On the right side of a driverless truck's nose, service staff need a key switch and three push buttons. Design the panel that carries them.

Datum: the truck's centre line (x), its front (y) and the floor (z), in mm.
- A steel bulkhead has its front face at y = 316 and its lower edge at z = 760. It offers M6 threads at x = 304, z = 790 and 945.
- The controls fit 22.5 mm holes at y = 268, z = 700, 760, 830 and 900. They face outward and reach 36 behind the panel.
- A plastic cover leaves an opening from y = 234 rearward. Its front edge runs from z = 642 to 952, and it widens toward the rear. The panel must close the view through it between those heights.
- A plastic console above has its inner wall at x = 331. It needs M4 threads at y = 205 and 285, z = 975.
- Hand force on a button: 200 N.
- 200 a year.

One folded sheet reaches from the bulkhead to all the controls. I laser-cut 4 mm S235 and bend it once, with an inner radius of 4.

The main face stands with its outside at x = 330.5, just inside the console's wall. It runs from y = 190 to the bulkhead and from z = 625 to 990. So it laps 44 mm behind the opening's front edge, extends past that edge above and below, and still carries the console's two M4 threads. Only the opening's lowest rear corner, under z = 625, stays uncovered.

The flange turns inward, 42 mm wide, and lies flat on the bulkhead from z = 760 up; its lowest 135 mm hang free. Its two 6.6 mm holes take the M6 screws from the front, before the cover is on.

The buttons sit 48 mm ahead of the bulkhead. A push of 200 N makes 9,600 N mm at the bend, which a tall 4 mm sheet bears without giving noticeably. The lowest button sits 90 mm below the lower screw, so its push also twists the folded sheet over that length: about 11 MPa, and 0.15 mm at the button. Four millimetres also hold five turns of the M4 thread.

The model, in OpenSCAD:

```openscad
/* Switch panel right. Here x runs rearward from the truck's front and y up from the floor; z runs outward from the main face's inside, which stands at the truck's x = 326.5. */

$fn = 96;
eps = 0.01;

CONSOLE_SCREWS = [[205, 975], [285, 975]];
BULKHEAD_Y = 316;
BUTTON_Y = 268;
BUTTON_Z = [700, 760, 830, 900];
SWITCH_X = 330.5;
CLEAR_M6 = 6.6;
SWITCH_SCREWS = [for (z = [790, 945]) [304, z]];

t = 4;
low = 625;
high = 990;
front = 190;
corner = 6;
radius = t;      // inside the bend
flange = 42;     // from the main face's outside

function arc(centre, r, from, to, steps = 24) =
    [for (k = [0 : steps])
        let (a = from + (to - from) * k / steps)
        centre + r * [cos(a), sin(a)]];

// The bent sheet, seen along y
module section() {
    centre = [BULKHEAD_Y - t - radius, -radius];
    polygon(concat(
        [[front - 1, 0], [front - 1, t]],
        arc(centre, radius + t, 90, 0),
        [[BULKHEAD_Y, t - flange], [BULKHEAD_Y - t, t - flange]],
        arc(centre, radius, 0, 90)
    ));
}

// The panel from outside, with its front corners rounded
module outline() {
    hull() {
        for (y = [low + corner, high - corner])
            translate([front + corner, y]) circle(corner);
        translate([BULKHEAD_Y, low]) square([1, high - low]);
    }
}

// Through the main face.
module holes(d, points) {
    for (p = points)
        translate([p[0], p[1], -1]) cylinder(d = d, h = t + 2);
}

difference() {
    intersection() {
        translate([0, high + 1, 0])
            rotate([90, 0, 0])
                linear_extrude(high - low + 2) section();
        translate([0, 0, t - flange - 1])
            linear_extrude(flange + 2) outline();
    }
    holes(22.5, [for (z = BUTTON_Z) [BUTTON_Y, z]]);
    holes(4, CONSOLE_SCREWS);
    for (p = SWITCH_SCREWS)
        translate([BULKHEAD_Y - t - eps, p[1], 2 + p[0] - SWITCH_X + 2])
            rotate([0, 90, 0]) cylinder(d = CLEAR_M6, h = t + 2 * eps);
}
```
